A water cannon tilts on a hollow spindle. Your part holds the spindle's drive housing and leads the water from a pipe into it. Thirty a year.

Datum: the housing's face on the tilt axis, depths away from it. The housing brings four M8 screws on a 128 square, which reach 12 deep. A 140 mm bearing stands 14 deep in your part. The spindle's nose, 91.6 across with an O-ring for a 92 bore, reaches from 23 to 36 deep; its waterway is 80. The supply is an 88.9 pipe bend with a 5.5 wall, which begins 52 deep. A parallel pipe passes with its surface 108 from the axis.

The jet pushes with 2.7 kN across the axis, 172 in front of the face. Water at 1.0 MPa also presses the spindle away, with 6.6 kN. A leak past the O-ring must not reach the bearing.

Bearing seat and seal bore must share one axis, so I turn the part from a ring and cut both in one clamping. It carries water and is welded to a stainless bend, which makes it 304.

The flange is 204 across and 14 thick. That leaves 6 mm to the parallel pipe and holds the M8 screws over their full 12 mm. With the jet along the square's diagonal, the worst one carries about 4.2 kN: 2.57 from the jet's 465 N m and 1.66 from the pressure.

Behind the flange the body steps down with the bores, to 156 round the chamber behind the bearing, 108 round the seal and 88.9 at the pipe. The last neck has a 4.45 wall and sees 2,700 x 224 / 23,700 = 26 MPa of bending. Its weld lies 15 mm below the seal bore and can pull it out of round. So the bend is welded on first, with 1 mm left on face, bearing seat and seal bore, and the one clamping that finishes them comes after.

Between bearing and seal a 5 mm weep hole lets a leak out at the bottom.

The part in CadQuery (millimetres):

```python
"""Swivel flange. The tilt axis is z, and the housing's face lies at z = 0; on the water cannon z is level and x points up."""

import cadquery as cq

EDGE = 0.5  # broken edge
LEAD = 1  # lead-in
PIPE_D = 88.9
CASE_SCREWS = 128
RING_D = 140
RING_SUNK = 14
RING_LIP = 128
SPINDLE_BORE = 80
NOSE_D = 92
NOSE_START = -23
NOSE_END = -36
WEEP_D = 5
WEEP_Z = -21
SWIVEL_D, SWIVEL_T, SWIVEL_HUB_D, SWIVEL_NECK_D, SWIVEL_L = 204, 14, 156, 108, 52


def lathe(*steps):
    """A round piece about z, its half section through (diameter, z) or (diameter, z, chamfer)."""
    points = []
    for i, (d, z, *size) in enumerate(steps):
        corner = cq.Vector(d / 2, z)
        if size:
            for beside in (steps[i - 1], steps[(i + 1) % len(steps)]):
                side = cq.Vector(beside[0] / 2, beside[1]) - corner
                points.append(corner + side.normalized() * size[0])
        else:
            points.append(corner)
    return (
        cq.Workplane("XZ")
        .polyline([(p.x, p.y) for p in points])
        .close()
        .revolve(360, (0, 0, 0), (0, 1, 0))
    )


def swivel_socket(end):
    """The bore that takes the bearing and the spindle's nose, from the face at z = 0 down to the end."""
    return [
        (RING_D, 0, EDGE),
        (RING_D, -RING_SUNK),
        (RING_LIP, -RING_SUNK),
        (RING_LIP, NOSE_START - 1),
        (NOSE_D, NOSE_START - 1, 1.5),
        (NOSE_D, NOSE_END - 1),
        (SPINDLE_BORE, NOSE_END - 1),
        (SPINDLE_BORE, end),
    ]


hub, neck = NOSE_START - 9, NOSE_END - 7
flange = lathe(
    *swivel_socket(-SWIVEL_L),
    (PIPE_D, -SWIVEL_L, LEAD),
    (PIPE_D, neck),
    (SWIVEL_NECK_D, neck, 4),
    (SWIVEL_NECK_D, hub),
    (SWIVEL_HUB_D, hub, 4),
    (SWIVEL_HUB_D, -SWIVEL_T),
    (SWIVEL_D, -SWIVEL_T, LEAD),
    (SWIVEL_D, 0, LEAD),
)
case_holes = (
    cq.Workplane("XY")
    .rarray(CASE_SCREWS, CASE_SCREWS, 2, 2)
    .circle(8 / 2)  # M8
    .extrude(-SWIVEL_L)
)
weep = cq.Workplane("YZ", origin=(0, 0, WEEP_Z)).circle(WEEP_D / 2).extrude(-SWIVEL_D)

result = flange.cut(case_holes).cut(weep)
```
